Please design the terminal that ends a 240 mm² copper core and bolts it to a bushing in a sealed rubber connector. It carries 630 A, and 35 kA for one second.

Take the bolt's axis as datum, with the cable's axis square to it. The bushing's contact is a flat ring 22 to 32 mm across, 5 mm to one side of the cable's axis. An M16 stud passes through. A spring washer, 30 across, sits 5 mm to the other side and presses with 23 kN. The conductor needs a 21.5 mm bore, 42 deep, for our crimping dies.

Rubber surrounds it. A slot 40 wide and 13 thick centres the flat end by a light squeeze. A 28 mm bore must grip the round part between 31 and 48 mm from the datum, clear of the crimp. From 52 to 98 mm there is a 38 mm chamber. The yearly need is 60,000, and metal is the main cost.

Copper cost points to forging. A bar that holds this shape weighs 1.2 kg, and the finished lug less than 0.4 kg. It is ETP copper, tinned for the contact.

The barrel is 30 mm outside, 2 mm more than the bore that grips it. With the 21.5 mm bore that leaves 344 mm². One second at 35 kA needs about 245 mm², and 630 A is 1.8 A/mm². The bore's full width starts 48 mm from the datum, and only its pointed end reaches into the gripped length, which stays stiff. The barrel ends at 90 mm.

The palm is 41 mm wide, which gives the slot 1 mm of squeeze. It is forged 12 mm thick with 5 degrees of draft, then milled on both sides to 10 mm, so both clamped faces are flat and parallel. The hole is 17 mm for the M16 stud. The sides taper gently into the barrel, and between contact and barrel there is still about 350 mm².

The part in FreeCAD (millimetres):

```python
"""Lug."""

import math

import FreeCAD as App
import Part
from FreeCAD import Vector

PALM_W, PALM_T, PALM_HOLE, PALM_FACED = 41, 10, 17, 22
NECK_W, NECK_T, FORGE_DRAFT = 24, 12, 5
BARREL_D, BARREL_BORE, BARREL_DEPTH, BARREL_MOUTH, BARREL_START, LUG_LENGTH = 30, 21.5, 42, 1, 46, 90


def turned(*pieces):
    """The solid of revolution about X of a half section in the XZ plane."""
    return Part.Face(Part.Wire(list(pieces))).revolve(Vector(0, 0, 0), Vector(1, 0, 0), 360)


def palm_outline(inset, z):
    """The palm's outline at height z, moved in by inset."""
    w = PALM_W / 2 - inset
    slope = math.atan2((PALM_W - NECK_W) / 2, BARREL_START - PALM_FACED / 2)
    radius = 30
    cx = PALM_FACED / 2 - radius * math.tan(slope / 2)
    cy = PALM_W / 2 - radius

    def on_arc(angle):
        return (cx + (radius - inset) * math.sin(angle), cy + (radius - inset) * math.cos(angle))

    side = [
        (0, w),
        on_arc(0),
        on_arc(slope / 2),
        on_arc(slope),
        (BARREL_START - inset * math.sin(slope), NECK_W / 2 - inset * math.cos(slope)),
    ]
    a = [Vector(x, y, z) for x, y in side]
    b = [Vector(x, -y, z) for x, y in side]
    return Part.Wire([
        Part.Arc(b[0], Vector(-w, 0, z), a[0]).toShape(),
        Part.LineSegment(a[0], a[1]).toShape(),
        Part.Arc(a[1], a[2], a[3]).toShape(),
        Part.LineSegment(a[3], a[4]).toShape(),
        Part.LineSegment(a[4], b[4]).toShape(),
        Part.LineSegment(b[4], b[3]).toShape(),
        Part.Arc(b[3], b[2], b[1]).toShape(),
        Part.LineSegment(b[1], b[0]).toShape(),
    ])


def lug_forging(length=LUG_LENGTH):
    """Drafted palm and solid barrel."""
    r = BARREL_D / 2
    height = NECK_T / 2
    inset = height * math.tan(math.radians(FORGE_DRAFT))
    palm = Part.makeLoft([palm_outline(0, 0), palm_outline(inset, height)], True, True)
    rim = [e for e in palm.Edges
           if e.BoundBox.ZMin > height - 0.1 and e.CenterOfMass.x < BARREL_START - 1]
    palm = palm.makeFillet(2, rim)
    palm = palm.fuse(palm.mirror(Vector(0, 0, 0), Vector(0, 0, 1))).removeSplitter()

    start = BARREL_START - r
    nose = r - 3
    diagonal = nose * math.sqrt(0.5)
    barrel = turned(
        Part.Arc(
            Vector(start, 0, r - nose),
            Vector(start + nose - diagonal, 0, r - nose + diagonal),
            Vector(start + nose, 0, r),
        ).toShape(),
        Part.makePolygon([
            Vector(start + nose, 0, r),
            Vector(length, 0, r),
            Vector(length, 0, 0),
            Vector(start, 0, 0),
            Vector(start, 0, r - nose),
        ]),
    )
    forging = palm.fuse(barrel).removeSplitter()
    # the joint between palm and barrel, without the barrel's seam at y = 0
    joint = [e for e in forging.Edges
             if start <= e.CenterOfMass.x <= BARREL_START - 4
             and any(abs(v.Y) > 1 for v in e.Vertexes)]
    return forging.makeFillet(3, joint)


r = BARREL_BORE / 2
lug = lug_forging()

# contact faces
for z in (PALM_T / 2, -PALM_T / 2 - NECK_T):
    lug = lug.cut(Part.makeBox(2 * PALM_FACED, 2 * PALM_FACED, NECK_T, Vector(-PALM_FACED, -PALM_FACED, z)))

# for an M16 stud
lug = lug.cut(Part.makeCylinder(PALM_HOLE / 2, 2 * NECK_T, Vector(0, 0, -NECK_T)))

bottom = LUG_LENGTH - BARREL_DEPTH
bore = turned(Part.makePolygon([
    Vector(bottom - 0.6 * r, 0, 0),
    Vector(bottom, 0, r),
    Vector(LUG_LENGTH - BARREL_MOUTH, 0, r),
    Vector(LUG_LENGTH, 0, r + BARREL_MOUTH),
    Vector(LUG_LENGTH, 0, 0),
    Vector(bottom - 0.6 * r, 0, 0),
]))
lug = lug.cut(bore).removeSplitter()

result = lug
Part.show(result)
```
